A socket for an add-on sensor lies under the back of a camera drone. While the sensor isn't fitted, a cover closes the place.

Measured with x from the middle, y aft and z up from the ground, in mm:
- The recess spans x ±13, y -3 to 30, with corners of radius 3 and a floor at z 63.2.
- The surface round it is crowned. On the middle line it falls from z 66.9 in front to 65.8 behind, and at the recess's sides it is about 0.8 lower. The cover should continue it.
- Two slots in the floor run from x 9.05 to 11.3 on each side, 6.6 long about y 13.5. Their outer walls end in a free edge at z 59.8.
- The user takes the cover off with a finger nail, now and then. It must not fall off in flight or in a landing at 11 g.
- 60,000 are needed a year.

A cover that comes off without tools and has two slots to hold on to calls for snap hooks moulded in one with it. ABS is tough enough for occasional bending.

The cover is a shallow shell with 1.1 mm walls that stands on the recess's floor and follows the crowned back. It keeps 0.2 mm from the recess all round, and 0.5 mm behind, where the gate leaves its scar.

Each hook is 6 mm wide and 1.25 thick, and hangs from the roof through its slot. Its barb reaches 0.5 mm under the free edge. The slot leaves 0.9 mm behind the hook, so it can bend clear. The barb is sloped at 30° going in and 45° coming out, so it snaps in easily and still releases when pulled. The pull-off force is to be tested.

The side walls are cut away for 8 mm beside the hooks. That gap takes the finger nail, right where the pull is needed. Two slides form the barbs.

The model, in CadQuery:

```python
"""Hatch."""

import math
import cadquery as cq

DRAFT = 1
PLAY = 0.1
SEAM = 54
SPINE = [(-66, 59.8, 13, 58.9, 22), (-55, 63.8, 15, 62.9, 24), (-44, 66, 17, 64.5, 26.5), (-30, 66.8, 18.6, 65.2, 29.5),
         (-15, 67, 19.3, 65.4, 31.5), (0, 66.9, 19.4, 65.2, 31.1), (15, 66.5, 19.4, 64.7, 28.8), (30, 65.8, 19.1, 64, 26.9),
         (45, 64.6, 18.4, 63, 25.4), (60, 62.9, 17.3, 61.6, 24.1), (74, 60.7, 16.4, 59.7, 23.1), (88, 57.9, 15.4, 57.2, 22.2)]
HATCH_X, HATCH_Y, HATCH_R, HATCH_FLOOR = 13, (-3, 30), 3, 63.2
HOOK_X, HOOK_W, HOOK_T, HOOK_Z, BARB = 11.2, 6, 1.25, 59.8, 0.5


def symmetric(half):
    return [*half, *((-x, y) for x, y in reversed(half) if x)]


def inset(points, d):
    """The polygon with each side moved inward by d."""
    ring = [cq.Vector(x, y, 0) for x, y in points]
    way = math.copysign(1, sum(a.cross(b).z for a, b in zip(ring, ring[1:] + ring[:1])))
    out = []
    for before, p, after in zip(ring[-1:] + ring[:-1], ring, ring[1:] + ring[:1]):
        m, n = (cq.Vector(0, 0, way).cross(e).normalized() for e in (p - before, after - p))
        out.append((p + (m + n) * (d / (1 + m.dot(n)))).toTuple()[:2])
    return out


def section(y, points):
    """A closed section at y; the first point is the middle of an arc."""
    top, *ring = [cq.Vector(x, y, z) for x, z in points]
    sides = [cq.Edge.makeLine(a, b) for a, b in zip(ring, ring[1:])]
    return cq.Wire.assembleEdges([*sides, cq.Edge.makeThreePointArc(ring[-1], top, ring[0])])


def spine(wall=0):
    return cq.Workplane(obj=cq.Solid.makeLoft(
        [section(y, inset(symmetric([(0, top), (x, z), (seam - 0.2, SEAM + 1.2), (seam + 0.8, SEAM - 4.8)]), wall))
         for y, top, x, z, seam in SPINE]))


HATCH_END = HATCH_Y[1] - 0.3  # the rear gap is wider, for the gate's scar
HOOK_Y = sum(HATCH_Y) / 2


def plug(gap, z0):
    """The hatch's rounded outline, moved inward by gap, from z0 up with draft."""
    outline = (
        cq.Sketch()
        .rect(2 * (HATCH_X - gap), HATCH_END - HATCH_Y[0] - 2 * gap)
        .vertices()
        .fillet(HATCH_R - gap)
    )
    return (
        cq.Workplane("XY", origin=(0, (HATCH_Y[0] + HATCH_END) / 2, z0))
        .placeSketch(outline)
        .extrude(70 - z0, taper=DRAFT)
    )


hatch = plug(0.2, HATCH_FLOOR).intersect(spine())
hatch = hatch.cut(plug(1.3, HATCH_FLOOR - 1).intersect(spine(1.1)))

# Each side wall is relieved round a hook; the gap takes a finger nail
relief_x0, relief_x1 = HOOK_X + 0.3, HATCH_X + 1
relief = (
    cq.Workplane("XY", origin=(0, HOOK_Y, HATCH_FLOOR - 1))
    .center((relief_x0 + relief_x1) / 2, 0)
    .rect(relief_x1 - relief_x0, HOOK_W + 2)
    .extrude(70 - (HATCH_FLOOR - 1), taper=DRAFT)
)
hatch = hatch.cut(relief).cut(relief.mirror("YZ"))

root, inner = 65.2, HOOK_X - HOOK_T
# The barb has a ramp of 30 degrees going in and one of 45 coming out: about 15 N pull the hatch off
crest, end = HOOK_X + PLAY + BARB, HOOK_Z - 2
hook = (
    cq.Workplane("XZ", origin=(0, HOOK_Y, 0))
    .polyline([(inner, root), (inner + 0.1, end), (HOOK_X - 0.1, end), (crest, HOOK_Z - BARB - 0.3),
               (crest, HOOK_Z - BARB), (HOOK_X, HOOK_Z + PLAY), (HOOK_X, root)])
    .close()
    .extrude(HOOK_W / 2, both=True)
)
hatch = hatch.union(hook).union(hook.mirror("YZ"))

result = hatch
```
